Design the outer body of a steerable water nozzle for a pool cleaning robot. The owner grips it and turns it 40° each way to set the robot's track. Datum: centre of the mouth, Z forward along the jet, Y up.

- It turns inside a panel hole of radius 43.6 mm and above a trough of radius 43.2.
- The panel's keeping face is 49.5 mm behind the mouth at the nozzle's axis and 49.9 at its top, and the shell's wall is at least 53.5 mm behind. Between them the nozzle must be held in.
- Two fixed stops on the shell stand at X ±43.3 to ±47.3; their upper inner corners lie 75° each side of the top.
- A scale on the panel ends 37 mm behind the mouth.
- Inside sits a liner with a plate of radius 39.2, fixed at X ±36.2, Y 0, 8.1 mm behind the mouth.
- Two doors in a plane leaning 5° outward at the top swing out through the mouth. Their outline has a radius of 37.8 and a half width of 26, less a notch for a flap at the foot, 29.4 wide at Y −29.5 and wider below; their knuckles, 4.4 across, lie at X ±30 and take up 32 mm with their springs. Pivots 3 mm across run on 3.8 mm beyond each end, in cradles on the liner that are open to the front; the nozzle must keep them in.
- Two loose 2 mm hinge pins at Y −27.4, Z −8.4 end at X ±27.2 and must not slide out.
- Turning friction is about 0.5 N m.

A hand must turn this against 0.5 N m, which is 12 N at the rim, with wet fingers. The body is therefore a plain round cup, 84.8 mm across, with eleven flutes over its upper half. They leave about 1.5 mm of the 2.3 mm wall. ASA suits the sun and pool water, and a cup moulds without slides.

At the rear a flange of radius 47 spans 35° each side of the top. It does two jobs: the panel's face keeps it in, and its ends meet the stops after 40° of turn, since 35 + 40 = 75.

The front face, 1.8 mm thick, leans 5° with the doors. Its window clears their curved edge by 0.6 mm and widens at the sides for the knuckles; a sill 29 mm wide stands in the doors' notch. Beyond the knuckles the face lies 0.2 mm in front of the pivots and so keeps the doors in. The cup's inner wall passes about 0.3 mm from the hinge pins' ends, so they need no other retention.

Two small bosses take the liner's screws. A raised rib on top points at the scale.

CAD program (build123d, mm):

```python
"""Nozzle."""

from functools import cache
from math import acos, sin, tan
from build123d import *

mouth_rake = 5
nozzle_r = 42.4
nozzle_len = 53
nozzle_flute_pitch = 18
face_t, window_r, window_x, sill_y = 1.8, 38.4, 28.2, -29.5
nozzle_screw_x = 36.2
pad_z = -8.1
keeper_r = 47
keeper_angle = 35
door_x = 30
knuckle_r = 2.2
knuckle_len = 16
CUT, KEEP = Mode.SUBTRACT, Mode.INTERSECT


def sketch(plane, *corners):
    """A closed outline on a plane; a third number rounds that corner."""
    points, edges, marks = [plane.from_local_coords((c[0], c[1])) for c in corners], [], []
    for k, corner in enumerate(corners):
        p = points[k]
        if len(corner) < 3:
            marks.append((p, None, p))
            continue
        u, v = (points[k - 1] - p).normalized(), (points[(k + 1) % len(points)] - p).normalized()
        half = acos(u.dot(v)) / 2
        marks.append((p + u * (corner[2] / tan(half)), p + (u + v).normalized() * (corner[2] / sin(half) - corner[2]), p + v * (corner[2] / tan(half))))
    for (a, middle, b), following in zip(marks, marks[1:] + marks[:1]):
        edges += [Edge.make_three_point_arc(a, middle, b)] if middle is not None else []
        edges.append(Edge.make_line(b, following[0]))
    face = Face(Wire(edges))
    return face if face.normal_at().dot(plane.z_dir) > 0 else Face(Wire([edge.reversed() for edge in reversed(edges)]))


def both_sides(*corners):
    """The corners of one half, followed by their mirror images."""
    return [*corners, *((-c[0], *c[1:]) for c in reversed(corners))]


def prism(plane, start, end, *corners):
    return Solid.extrude(sketch(plane.offset(start), *corners), plane.z_dir * (end - start))


def turned(plane, *corners, start=0, arc=360):
    """A section of (radius, height) corners, revolved about the plane's normal."""
    return plane * Solid.revolve(sketch(Plane.XZ, *corners), arc, Axis.Z).rotate(Axis.Z, start)


def pin(plane, u, v, start, end, d, d_end=None):
    """A boss or core pin along the plane's normal, d across at start and d_end at its end."""
    return turned(plane.shift_origin(plane.from_local_coords((u, v))), (0, start), (d / 2, start), ((d_end or d) / 2, end), (0, end))


def rib(plane, u0, u1, v0, v1, start, end, lean=0.0):
    """A block along the plane's normal that is smaller by lean on each side at its end."""
    (u0, u1), (v0, v1) = sorted((u0, u1)), sorted((v0, v1))
    ends = [Wire.make_polygon([(u0 + s, v0 + s, h), (u1 - s, v0 + s, h), (u1 - s, v1 - s, h), (u0 + s, v1 - s, h)]) for h, s in ((start, 0), (end, lean))]
    return plane * Solid.make_loft(ends, ruled=True)


def left_and_right(shape):
    return [shape, shape.mirror(Plane.YZ)]


XY = Plane.XY
XZ = Plane.XZ
RAKE = Rot(mouth_rake, 0, 0)  # a nozzle's mouth leans outward at the top


def behind_mouth(level):
    return rib(Plane(RAKE), -100, 100, -100, 100, level - 150, level)


@cache
def make_nozzle():
    with BuildPart() as nozzle:
        add(pin(XY, 0, 0, -nozzle_len, 5, 2 * nozzle_r, 2 * nozzle_r - 1.3) & behind_mouth(0))
        fillet(nozzle.faces().sort_by(Axis.Z)[-1].edges(), 0.8)
        add(pin(XY, 0, 0, -nozzle_len, 5, 2 * nozzle_r - 4.6, 2 * nozzle_r - 6.1) & behind_mouth(-face_t), mode=CUT)
        flute = turned(Plane((0, nozzle_r + 4.6, 0)), (0, 5), (6.15, 5), (5.6, -25), (4, -28), (0, -28))
        add([flute.rotate(Axis.Z, angle) for angle in range(-90, 91, nozzle_flute_pitch)], mode=CUT)  # the grip, on the upper half
        pad = prism(XZ, -nozzle_r - 2, 3 - nozzle_r, *both_sides((5.6, 2 - nozzle_len), (5.2, -29.5, 4)))
        add([pad & turned(XY, (nozzle_r - 1, -nozzle_len), (nozzle_r + 0.3, -nozzle_len), (nozzle_r, -28), (nozzle_r - 1, -28)),
             rib(XY, -0.7, 0.7, nozzle_r - 1, nozzle_r + 0.7, 2 - nozzle_len, -30.5, 0.2)])  # index mark on its pad
        with BuildSketch(XY.offset(5)):
            Circle(window_r)
            Rectangle(2 * window_x, 2 * window_r, mode=KEEP)
            with Locations((0, sill_y)):
                Rectangle(29, 12, align=(Align.CENTER, Align.MAX), mode=CUT)
            Rectangle(2 * (door_x + knuckle_r + 0.4), 2 * knuckle_len + 1.2)
        extrude(amount=-12, mode=CUT)
        # bosses for the liner, and the sector that the panel keeps
        add(left_and_right(rib(XY, nozzle_screw_x - 2.6, nozzle_r - 1.6, -2.8, 2.8, 0.5 - face_t, pad_z, 0.1)))
        add(left_and_right(pin(XY, nozzle_screw_x, 0, pad_z - 1, -1.5, 1.75)), mode=CUT)
        add(turned(XY, (nozzle_r - 1, -nozzle_len), (keeper_r, -nozzle_len), (keeper_r, 3 - nozzle_len), (nozzle_r - 1, 3 - nozzle_len),
                   start=90 - keeper_angle, arc=2 * keeper_angle))
    return nozzle.part


result = make_nozzle()
```
